To stop before a stair, a robot looks at the floor ahead with small distance sensors, and each needs a holder that aims it 25° below level. The holder stands on a level ABS plate, 3 mm thick, whose top is 229 mm above the floor, over a window 14 mm wide and 40 mm long in the direction of view. The sensor weighs 6 g and has a 34 x 16 mm flange with two 3.9 mm holes 25 mm apart, and a lens barrel 9 mm in diameter that stands 4 mm out of the flange. There is more than 100 mm of room above the plate, the sensor must be replaceable, and 300 holders are needed a year.

The aim decides everything: at 25° the beam meets the floor 229 / tan 25° = 490 mm ahead. I build the angle into a solid wedge, so nobody has to set it.

The sensor's seat is 34 x 18 mm and lies 32 mm back along the line of sight. A 10 mm bore runs from it down through the window and leaves 0.5 mm round the lens barrel. Cut by the level plate, that bore is 10 / sin 25° = 24 mm long, and it shifts 6 mm further forward through the plate's thickness, which still fits the window.

A spigot of 13.5 x 39.5 mm fills the window and sets the direction. Round it, a 38 x 46 mm flange, 2 mm thick, gives the glue its area.

Two 2.8 mm holes take thread-forming screws, so the sensor comes off without the holder. The slanted bore would need a side core in a mould; printed nylon powder makes it directly.

The model, in build123d:

```python
"""Sensor holder. Aims a floor sensor; its spigot fills the plate's window.

The origin is the middle of the window, on the plate's top; z points up, and the sensor looks down toward -y.
"""

import math
from build123d import *

WALL = 3  # thickness of the plate, which the spigot fills
TAPPING_HOLE = 2.8
FLOOR_AIM = 25
FLOOR_WINDOW = (14, 40)
FLOOR_SETBACK = 32
FLOOR_SENSOR_HOLES = 25
ON = (Align.CENTER, Align.CENTER, Align.MIN)


def sin(angle):
    return math.sin(math.radians(angle))


def cos(angle):
    return math.cos(math.radians(angle))


def signs(*points):
    """Each point on both sides of the middle."""
    return [(side * x, *rest) for x, *rest in points for side in (1, -1)]


FLOOR_EYE = Plane((0, 0, 0), x_dir=(1, 0, 0), z_dir=(0, -cos(FLOOR_AIM), -sin(FLOOR_AIM))).offset(-FLOOR_SETBACK)  # a sensor's seat on its holder

with BuildPart() as holder:
    with BuildSketch(FLOOR_EYE):
        RectangleRounded(FLOOR_SENSOR_HOLES + 9, 18, 2)
    extrude(amount=2 * FLOOR_SETBACK)
    split(bisect_by=Plane.XY)
    Box(FLOOR_SENSOR_HOLES + 13, FLOOR_WINDOW[1] + 6, 2, align=ON)
    with BuildSketch():
        RectangleRounded(FLOOR_WINDOW[0] - 0.5, FLOOR_WINDOW[1] - 0.5, 3)
    extrude(amount=-WALL)
    with Locations(FLOOR_EYE):
        Cylinder(5, 2 * FLOOR_SETBACK, align=ON, mode=Mode.SUBTRACT)
        with Locations(*signs((FLOOR_SENSOR_HOLES / 2, 0))):
            Cylinder(TAPPING_HOLE / 2, 13, align=ON, mode=Mode.SUBTRACT)

result = holder.part
```
